- Locks an opened satellite panel by dropping beside a bronze flank and taking up all play.
- It slides in a stepped hole: 3 mm bore, 6.7 mm deep from the mouth, then 1.7 mm through to the back, 7.8 mm from the mouth.
- A compression spring, 2.3 mm inside and 2.8 mm outside, stands on the step and pushes the pin out.
- The flank is tilted 14° to the pin's axis: its line passes 1.05 mm beside the axis at the mouth, and nears it farther out. The flank can be reached from 0.4 to 1.9 mm in front of the mouth, and its position varies by 0.35 mm, from 0.25 mm nearer the axis to 0.1 mm farther.
- Stroke 1.9 mm. To fold the panel, a forked strip must draw the pin back from behind.
- Side load: up to 114 N, 1.2 mm in front of the mouth.
- Vacuum, no lubricant. Eight a year.

All its working surfaces are round and must run true to one another, so this is a turned part, in 303 stainless for clean cutting and no rust.

The nose is 2.1 mm across and 1.9 mm long, tapered 14° a side to match the flank. It goes in until it wedges, whatever the flank's exact position. The taper turns a quarter of the side load into a push back (tan 14° = 0.25), which friction must hold; that needs a test.

With the whole nose out of the bore, it bends over 1.2 mm: 114 × 1.2 / 0.91 mm³ = 150 MPa at its root. A flank 0.25 mm nearer holds the pin back by 0.25 / tan 14° = 1 mm and meets only the nose's end, about 1.6 mm from the root: 114 × 1.6 / 0.91 mm³ = 200 MPa. Annealed 303 yields at about 240 MPa, so the nose holds.

A 2.97 mm collar guides it in the bore. Behind it a 2.1 mm stem fills the spring and meets the step after 1.9 mm, so the spring is never crushed. The 1.65 mm tail passes out of the back, where a 0.9 mm neck with a head behind it takes the forked strip.

The model, in build123d:

```python
"""Plunger pin. z = 0 is the face of its collar, and the nose points to +z."""

import math
from build123d import *

LEAF_FRONT = 4.7
PLUNGER_BORE = 3
PLUNGER_FLOOR = 11.4
PLUNGER_S = 1.9
PLUNGER_PLAY = 0.03
NOSE_D, NOSE_L, NOSE_TAPER, NOSE_BREAK = 2.1, 1.9, 14, 0.15
NOSE_TIP = NOSE_D - 2 * NOSE_L * math.tan(math.radians(NOSE_TAPER))
COLLAR_L = 2
STEM_D = 2.1
TAIL_D = 1.65
TAIL_END = 14.4
NECK_D, NECK_W, NECK_HEAD = 0.9, 0.8, 0.7
UP = (Align.CENTER, Align.CENTER, Align.MIN)
DOWN = (Align.CENTER, Align.CENTER, Align.MAX)

stop, end = LEAF_FRONT - PLUNGER_FLOOR + PLUNGER_S, LEAF_FRONT - TAIL_END
with BuildPart() as part:
    Cone(NOSE_D / 2, NOSE_TIP / 2, NOSE_L, align=UP)
    chamfer(part.edges().sort_by(Axis.Z)[-1], NOSE_BREAK)
    for d, z in ((PLUNGER_BORE - PLUNGER_PLAY, -COLLAR_L), (STEM_D, stop), (TAIL_D, end + NECK_HEAD + NECK_W), (NECK_D, end)):
        Cylinder(d / 2, -z, align=DOWN)
    with Locations((0, 0, end)):
        Cylinder(TAIL_D / 2, NECK_HEAD, align=UP)

result = part.part
```
